Between the knee and hip of a hand-posed classroom robot leg, 50 mm apart, a thigh must straddle two lugs, each 25.4 mm wide, rounded to 21 mm about the knee axis and 23 mm about the hip axis. At each axis it seats a two-part pin, drawn together with 210 N, that has 9.7 mm journals, 12.5 mm heads on 90° cones starting 13.85 mm from the middle, head ends 24.5 mm from it, and four keys on one half, 2 mm wide and reaching 6.15 mm from the axis. The shin below and the plate above leave its ends a width of 51.6 mm and a radius of 23.8 mm about each axis; it carries 30 N at proof load, may take 100 N sideways 18 mm above the hip axis, lets a 4 mm lead through between the lugs, and is needed 100 times a year for left and right legs.

Two cheeks and a web make the thigh. The cheeks are 25.5 mm apart, so each has only 0.05 mm to bend before it grips its lug. The overall width of 50 mm and end radius of 23 mm leave 0.8 mm of clearance, and the pin heads end 0.5 mm below the outer faces.

Between the two lugs there is just 50 − 21 − 23 = 6 mm. A 2 mm web at mid-length clears the larger lug by 1 mm. It is thin for a sideways push, so I rely on the clamped lugs to keep the cheeks square, and that needs a test. A 20 × 26 mm window lets the lead through.

Both ends are alike, with cone seats and keyways in all four bores, so the piece fits either way up and on either leg. Each outer face has a shallow pocket.

It is printed in PETG on its back, with the layers running along cheeks and web. Each fork is then drilled in line. A print can miss the 25.5 mm between the cheeks by 0.2 mm, twice the whole play: a narrow fork won't go on its lug, and a wide one spends the pin's pull on bending the cheeks. So I measure a trial print, correct the width from it, and file the inner faces where a lug is still tight.

The part in CadQuery (millimetres):

```python
"""Thigh. Two pocketed cheeks on a cross web, alike at both ends. Origin midway between knee and hip."""

import cadquery as cq

THIGH_L = 50  # knee to hip
LUG_W = 24.5  # without the raised ring on each face, 0.45 high, which the cheek grips; 25.4 over both
GAP = 0.5  # beside each lug, where it has no ring
FORK_W = LUG_W + 2 * GAP
BEVEL = 2  # outer edges of the cheeks and rims of the lugs
LEAD_IN = 0.5  # mouths of the forks and of the lugs' bores, and tips of the pins
PIN_D = 12.5
PIN_PLAY = 0.3  # on the diameter, in cheek and lug
BORE = 10  # through cheeks and lug
HEAD_BORE = PIN_D + PIN_PLAY
BORE_LEAD_IN = 0.3
SEAT_X = 14  # where the 90 degree seat in a cheek meets the bore
KEYS = 4  # under the pin's head; they hold the nut against the screw
KEY_W = 2
CHANNEL_W = 20
CHANNEL_D = 26
THIGH_W = 50
THIGH_R = 23
WEB_T = 2
POCKET_W = 20
POCKET_L = 30
POCKET_DEPTH = 5


def seat_x(diameter):
    """How far from the hinge's middle the 90 degree seat has this diameter."""
    return SEAT_X + (diameter - BORE) / 2


def fork_bore(width):
    """The countersunk seats along x in both cheeks of a fork, with keyways and a lead-in at each mouth."""
    inner, outer, bore, head = FORK_W / 2, width / 2, BORE / 2, HEAD_BORE / 2
    seat = (
        cq.Workplane("XY")
        .polyline([(inner, 0), (outer, 0), (outer, head + BORE_LEAD_IN), (outer - BORE_LEAD_IN, head),
                   (seat_x(HEAD_BORE), head), (SEAT_X, bore),
                   (inner + BORE_LEAD_IN, bore), (inner, bore + BORE_LEAD_IN)])
        .close()
        .revolve(360, (0, 0, 0), (1, 0, 0))
    )
    key_depth = seat_x(HEAD_BORE) - inner
    keyways = (
        cq.Workplane("YZ").workplane(offset=inner)
        .polarArray(head, 0, 360, KEYS)
        .box(HEAD_BORE, KEY_W + PIN_PLAY, key_depth, centered=(True, True, False))
        .intersect(cq.Workplane("YZ").workplane(offset=inner).circle(head).extrude(key_depth))
    )
    tool = seat.union(keyways)
    return tool.union(tool.mirror("YZ"))


# Cheeks
cheek = (
    cq.Workplane("YZ").workplane(offset=FORK_W / 2)
    .slot2D(THIGH_L + 2 * THIGH_R, 2 * THIGH_R, 90)
    .extrude((THIGH_W - FORK_W) / 2)
    .faces(">X").edges().chamfer(BEVEL)
    .faces("<X").edges().chamfer(LEAD_IN)
    .faces(">X").workplane(origin=(0, 0, 0))
    .rect(POCKET_W, POCKET_L)
    .cutBlind(-POCKET_DEPTH)
)

# Web with the wiring channel; it spaces the cheeks, and the clamped lugs keep them square
web = (
    cq.Workplane("XY")
    .rect(FORK_W + 2 * LEAD_IN, 2 * THIGH_R)
    .rect(CHANNEL_W, CHANNEL_D)
    .extrude(WEB_T / 2, both=True)
)

bores = fork_bore(THIGH_W)
thigh = (
    web.union(cheek)
    .union(cheek.mirror("YZ"))
    .cut(bores.translate((0, 0, -THIGH_L / 2)))
    .cut(bores.translate((0, 0, THIGH_L / 2)))
)

result = thigh
```
